In an RF match network, the output strap carries 3.2 kV peak at 3.2 MHz. This earthed wall stands between it and the input end of the 40.68 MHz branch, to limit what couples across. Datum: x centreline, y case front, z mounting plate's underside, in mm.
- Left: a divider with its face at x 1, M4 clearance at y 168, z 250/300.
- Right: a side panel with its inner face at x 88, M4 clearance at the same y and z. Its air vent, y 179.6 to 216 and z 208 to 322, must stay open.
- Ahead: a capacitor of 55 diameter at x 44, y 128.
- Behind: the output strap, from y 208, at z 293 to 295.
- Below: a coil whose top is at z 233. Above: fittings down to z 319.
- At least 5 mm of air to live parts.
- Both rows of screws come from beyond the neighbours.
- 400 a year.

A plain channel spans the 87 mm between divider and side panel. It is laser cut from 2 mm 5052-H32 aluminium and bent, with a conductive conversion coat so that both ends earth.

The wall's rear face is at y 179, just ahead of the vent and 29 mm from the output strap. Both 20 mm flanges turn forward. Turned back, the right one would cover the vent from y 179.6 to 197.

It is 70 mm high, from z 240 to 310. The strap's front edge, at z 293 to 295, therefore faces earthed sheet. The lower edge stays 7 mm above the top of the coil, and the upper edge 9 mm below the fittings.

Each flange carries two M4 clinch nuts. The screws arrive through the divider on one side and the side panel on the other, and a loose nut inside the channel could not be held once the case is closed.

The part in OpenSCAD (millimetres):

```openscad
// Baffle.

$fn = 96;

WIDTH = 180;
T = 2;  // all sheet is bent to an inner radius of its thickness
LIP = 20;  // a flange, from the outer corner
EDGE = 11;  // its screw line, from the outer corner
INNER = WIDTH / 2 - T;
BAFFLE_Y = 179;
BAFFLE_Z = [240, 310];
CLINCH_HOLE = 5.4;
SIDE_BAFFLE = [for (z = [250, 300]) [BAFFLE_Y - EDGE, z]];
eps = 0.01;

// A block from x0 to x1 and down from y, with its two upper corners rounded.
module rounded_top(x0, x1, y, depth, r) {
    hull() {
        for (x = [x0 + r, x1 - r])
            translate([x, y - r]) circle(r);
        translate([x0, y - depth]) square([x1 - x0, depth - r]);
    }
}

// A channel from x0 to the right side panel.
module cross_wall(x0, y, z) {
    translate([0, 0, z[0]])
        linear_extrude(z[1] - z[0])
            difference() {
                rounded_top(x0, INNER, y, LIP, 2 * T);
                rounded_top(x0 + T, INNER - T, y - T, LIP - T + eps, T);
            }
}

// Holes through both flanges at these [y, z] places.
module pierce(places, d) {
    for (p = places)
        translate([0, p[0], p[1]])
            rotate([0, 90, 0])
                cylinder(d = d, h = INNER + eps);
}

difference() {
    cross_wall(T / 2, BAFFLE_Y, BAFFLE_Z);
    pierce(SIDE_BAFFLE, CLINCH_HOLE);
}
```
